All stations are measured rearward from the mouth of the tool socket.

- Job: the hollow shaft of a router spindle with automatic tool change, up to 24,000 rpm, 7.2 Nm peak.
- Tool: ISO30 holder, 7:24, 31.75 mm at the mouth, 47.8 mm long, no keys.
- Front bearings and spacer, 40 mm bore: 25 to 71 mm. Nuts M40 × 1.5 in front of them.
- Rotor, 40 mm bore: 148 to 284 mm, driven by its fit alone.
- Rear bearings, 35 mm bore: 316 to 344 mm. Behind them a nut M35 × 1.5 with an inner lip at 362 mm.
- Gripper, 20.9 mm across: held shut from 61 mm rearward; its head needs 26 mm to open between 52.5 and 58 mm. Behind it a guide 20.97 mm across slides between 101 and 121 mm.
- Disc springs push a 25.4 mm sleeve forward onto a seat at 141 mm, with up to 4.1 kN. Behind it slide guides up to 25.47 mm across.
- The nose housing ends at 121 mm; the front nuts are tightened with the housing on.
- Cutting force: 400 N sideways, 50 mm ahead of the mouth.
- 1,500 a year.

Holders rub in the socket and the gripper slides in the bore, so the surface must be hard over a tough core: 20MnCr5, turned, gun-drilled and case-hardened. The 21 and 25.5 mm bores are then honed to size, as hardening distorts them and their guides have only 0.03 mm of play. Journals, shoulders and taper are ground to one axis with them and the shaft is balanced.

Bending stress is low. Where the gripper's 26 mm recess thins the 40 mm journal, 400 N gives about 8 MPa. The diameters follow from stiffness and the bearings.

The bearing journals are 2 microns over size. The rotor's seat is 40.05 mm, for a shrink fit. Reliefs 3 mm wide let the wheel run out at each shoulder, and short cones lead the rings on.

Inside, the taper opens into a 26 mm recess from 51 mm, where the gripper spreads. A 45° cone at its rear closes it again into the 21 mm bore. At 141 mm the bore steps to 25.5 mm, which makes the springs' seat. Two flats 41 mm apart, at 124 to 140 mm, take a spanner between housing and rotor.

The model, in build123d:

```python
"""Shaft."""

from collections import namedtuple
from build123d import *

FLINGER_AT = 0.5
FLINGER_L = 12.5
LOCKNUT_L = 12
FRONT_BORE = 40
FRONT_W = 15
SPACER_L = 16
INNER_LAND = 48
LOCKNUT_AT = FLINGER_AT + FLINGER_L
FRONT_AT = LOCKNUT_AT + LOCKNUT_L
SHOULDER_AT = FRONT_AT + 2 * FRONT_W + SPACER_L
CORE_AT = 156
CORE_L = 120
ROTOR_BORE = 40
ROTOR_SHRINK = 0.05
RING_T = 8
REAR_AT = 316
REAR_BORE = 35
REAR_W = 14
COLLAR_AT = REAR_AT + 2 * REAR_W
COLLAR_L = 21
LIP_T = 3
LIP_AT = COLLAR_AT + COLLAR_L - LIP_T
GAUGE_D, TAPER, THROAT_D = 31.75, 7 / 24, 17.5
TAPER_L = (GAUGE_D - THROAT_D) / TAPER
RECESS_AT, RECESS_D, LOCK_AT, LOCK_D, STACK_BORE = 51, 26, 61, 21, 25.5
SHAFT_L, NUT_PITCH, RELIEF_W, JOURNAL_FIT = LIP_AT - 0.5, 1.5, 3, 0.002  # 2 to 8 microns tight in P4 rings
HOLD_AT, HOLD_L, HOLD_FLATS = 124, 16, 41  # a spanner holds the shaft here while the front nuts are tightened
SLEEVE_AT = 141
Thread = namedtuple("Thread", "d pitch start end")
SHAFT_FRONT = Thread(FRONT_BORE, NUT_PITCH, 0, FRONT_AT + 1 - RELIEF_W)
SHAFT_REAR = Thread(REAR_BORE, NUT_PITCH, COLLAR_AT - 1 + RELIEF_W, SHAFT_L)
CUT = Mode.SUBTRACT
UP = (Align.CENTER, Align.CENTER, Align.MIN)


def turned(*corners, mode=Mode.ADD):
    """Revolves a half section whose corners are (diameter, z)."""
    with BuildSketch(Plane.XZ) as half:
        Polygon(*[(d / 2, z) for d, z in corners], align=None)
    revolve(half.sketch, Axis.Z, mode=mode)


def bevel(size, *corners):
    """Chamfers the round edges at (diameter, z)."""
    circles = edges().filter_by(GeomType.CIRCLE)
    chamfer([e for e in circles for d, z in corners if abs(2 * e.radius - d) + (e.arc_center - (0, 0, z)).length < 0.001], size)


def flats(across, z0, z1):
    with Locations((0, across, z0), (0, -across, z0)):
        Box(2 * across, across, z1 - z0, align=UP, mode=CUT)


def journal(d, shoulder, z, end, lead):
    """Corners of a press seat, in rising z: a shoulder at z, its relief, the seat and a lead-in cone at its end."""
    way, neck = (1 if end > z else -1), round(d) - 0.5
    return [(shoulder, z), (neck, z), (neck, z + way * RELIEF_W), (d, z + way * RELIEF_W), (d, end - way * lead), (round(d) - 0.2, end)][::way]


JOURNALS = [journal(FRONT_BORE + JOURNAL_FIT, INNER_LAND, SHOULDER_AT, SHAFT_FRONT.end + RELIEF_W, 1),
            journal(ROTOR_BORE + ROTOR_SHRINK, INNER_LAND, CORE_AT - RING_T, CORE_AT + CORE_L + RING_T + 4, 4),
            journal(REAR_BORE + JOURNAL_FIT, ROTOR_BORE - 0.2, REAR_AT, SHAFT_REAR.start - RELIEF_W, 1)]
FRONT_RELIEF, REAR_RELIEF = SHAFT_FRONT.d - 2.3, SHAFT_REAR.d - 2.3

with BuildPart() as shaft:
    turned((0, 0), (SHAFT_FRONT.d, 0), (SHAFT_FRONT.d, SHAFT_FRONT.end), (FRONT_RELIEF, SHAFT_FRONT.end), (FRONT_RELIEF, SHAFT_FRONT.end + RELIEF_W),
           *sum(JOURNALS, []), (REAR_RELIEF, SHAFT_REAR.start - RELIEF_W), (REAR_RELIEF, SHAFT_REAR.start),
           (SHAFT_REAR.d, SHAFT_REAR.start), (SHAFT_REAR.d, SHAFT_L), (0, SHAFT_L))
    turned((0, 0), (GAUGE_D, 0), (THROAT_D, TAPER_L), (THROAT_D, RECESS_AT), (RECESS_D, RECESS_AT),
           (RECESS_D, LOCK_AT - (RECESS_D - LOCK_D) / 2), (LOCK_D, LOCK_AT), (LOCK_D, SLEEVE_AT),
           (STACK_BORE, SLEEVE_AT), (STACK_BORE, SHAFT_L), (0, SHAFT_L), mode=CUT)
    bevel(1, (SHAFT_FRONT.d, 0), (SHAFT_REAR.d, SHAFT_L))
    flats(HOLD_FLATS, HOLD_AT, HOLD_AT + HOLD_L)

result = shaft.part
```
